An underwater vehicle rises and dives on two vertical thrusters, one on each side, and each needs a shroud round its propeller. Heights are from the lower face of the three-spoked wheel that carries it: 119.9 mm across, 12 mm thick, with an M4 thread in the end of each spoke at 6 mm. The propeller above is 111 mm across, with blade tips centred at 28 mm, and pushes about 50 N. A rubber-covered guard hoop passes close by and leaves a radius of 65.5 mm free. Water flows through both ways, fresh or salt, at 0 to 40 °C. Twenty a year.

The guard hoop decides the shape. With only 65.5 mm of radius free there is no room for a wide, flared mouth, so the outside is a plain cylinder of 64 mm radius.

Inside, the throat has a radius of 57 mm, 1.5 mm clear of the blades. Below it the bore widens to 60.1 mm and slips over the support wheel until its shoulder rests on the wheel's upper face. Three sunk M4 screws go into the spokes.

The shroud is 68 mm long, from 23 mm below the wheel's lower face to 45 mm above it, so it covers the blade tips with room at both ends. The upper edge opens to a radius of 61 mm over the last 6 mm, and the lower edge is rounded, because water enters from either end.

Acetal tube, turned, suits sea water without a coating and needs no mould.

The part in CadQuery (millimetres):

```python
"""Upright duct. z runs up the propeller's axis; the lower face of the support wheel is at z = 138."""

import cadquery as cq

CLEAR = {3: 3.4, 4: 4.5, 5: 5.5, 6: 6.6}
SUNK_HEAD = 2.24
TUNNEL_R = 60
NOSE_FACE = 138
SPIDER_T = 12
THROAT_R = 57
SPIDER_END = NOSE_FACE + SPIDER_T
SPOKES = (90, 210, 330)
DUCT_FROM = 115
SHROUD_R, SHROUD_TO = 64, 183


def countersink(r, z, m, depth, above=0):
    """A cutter for a countersunk screw that points at the axis from (r, 0, z)."""
    rim = SUNK_HEAD * m / 2
    hole = CLEAR[m] / 2
    return (
        cq.Workplane("XZ", origin=(r, 0, z))
        .polyline([(-depth, 0), (-depth, hole), (hole - rim, hole), (above, rim + above), (above, 0)])
        .close()
        .revolve(360, (0, 0), (1, 0))
    )


SPIDER_MID = NOSE_FACE + SPIDER_T / 2

duct = (
    cq.Workplane("XZ")
    .polyline([
        (SHROUD_R, DUCT_FROM),
        (SHROUD_R, SHROUD_TO),
        (THROAT_R + 4, SHROUD_TO),
        (THROAT_R, SHROUD_TO - 6),
        (THROAT_R, SPIDER_END),
        (TUNNEL_R + 0.1, SPIDER_END),
        (TUNNEL_R + 0.1, DUCT_FROM),
    ])
    .close()
    .revolve(360, (0, 0), (0, 1))
)
duct = duct.faces("<Z").edges("%CIRCLE").fillet(1.5)
duct = duct.faces(">Z").edges(cq.selectors.RadiusNthSelector(-1)).fillet(1.5)
duct = duct.edges("%CIRCLE").filter(lambda e: abs(e.Center().z - (SHROUD_TO - 6)) < 0.01).fillet(6)

screw = countersink(SHROUD_R - 0.2, SPIDER_MID, 4, 5, above=0.3)
for a in SPOKES:
    duct = duct.cut(screw.rotate((0, 0, 0), (0, 0, 1), a))

result = duct
```
